The front edge of a sliding deck needs a wheel to run on. It turns on a 625 ball bearing (5 x 16 x 5 mm), whose near face stands 3 mm off the end of a fixed arm, behind a spacer 8 mm across. The deck's anodised aluminium underside is 15 mm above the bearing's axis, and offers a track from the arm's end to 15 mm in front of it. A trough surrounds the wheel, with its floor 22 mm below the axis and its front wall 16 mm from the arm. The screw head that holds the bearing is 9 mm across. The deck moves at up to 200 mm/s, a leaning hand can load the wheel with 175 N, and sample spills wet it. One is fitted to each of 300 machines a year.

The height of the deck sets the diameter: 2 x 15 = 30 mm, which leaves 7 mm above the trough's floor. At 200 mm/s it turns about twice a second, so wear and heat are small. I turn it from acetal, which does not rust in spills and is softer than the anodised track.

The rim is 8 mm wide with 0.5 mm chamfers, wider than the bearing, to spread the 175 N.

The bearing snaps in from one side, so no ring or glue is needed. Its seat is 15.95 mm in diameter, 0.05 mm tight on the outer ring, and 5.1 mm long. A lip of 15.4 mm holds it in front, with a cone that opens to 17 mm to start it. Behind, a 1 mm shoulder with a 13 mm bore stops the outer ring and clears the 8 mm spacer. The screw head sits partly inside the open front.

The model, in CadQuery:

```python
"""Roller. z runs along the axle, away from the arm; z = 0 is the wheel's rear face, 2 mm off the arm's end."""

import cadquery as cq


def turned(*profile):
    """Revolves (diameter, z) points about z."""
    points = [(d / 2, z) for d, z in profile]
    return cq.Workplane("XZ").polyline(points).close().revolve(360, (0, 0), (0, 1))


ROLLER_D = 30
ROLLER_W = 8

ROLLER_RIM = [(ROLLER_D - 1, 0), (ROLLER_D, 0.5), (ROLLER_D, ROLLER_W - 0.5), (ROLLER_D - 1, ROLLER_W)]
ROLLER_SEAT, ROLLER_SEAT_Z, ROLLER_LIP = 15.95, (1, 6.1), 15.4  # a 625 bearing snaps in behind the lip
ROLLER_BORE = [(17, ROLLER_W), (ROLLER_LIP, ROLLER_W - 1.4), (ROLLER_LIP, ROLLER_SEAT_Z[0]), (13, ROLLER_SEAT_Z[0]), (13, 0)]

seat = (
    cq.Workplane("XY")
    .workplane(offset=ROLLER_SEAT_Z[0])
    .circle(ROLLER_SEAT / 2)
    .extrude(ROLLER_SEAT_Z[1] - ROLLER_SEAT_Z[0])
)
roller = turned(*ROLLER_RIM, *ROLLER_BORE).cut(seat)

result = roller
```
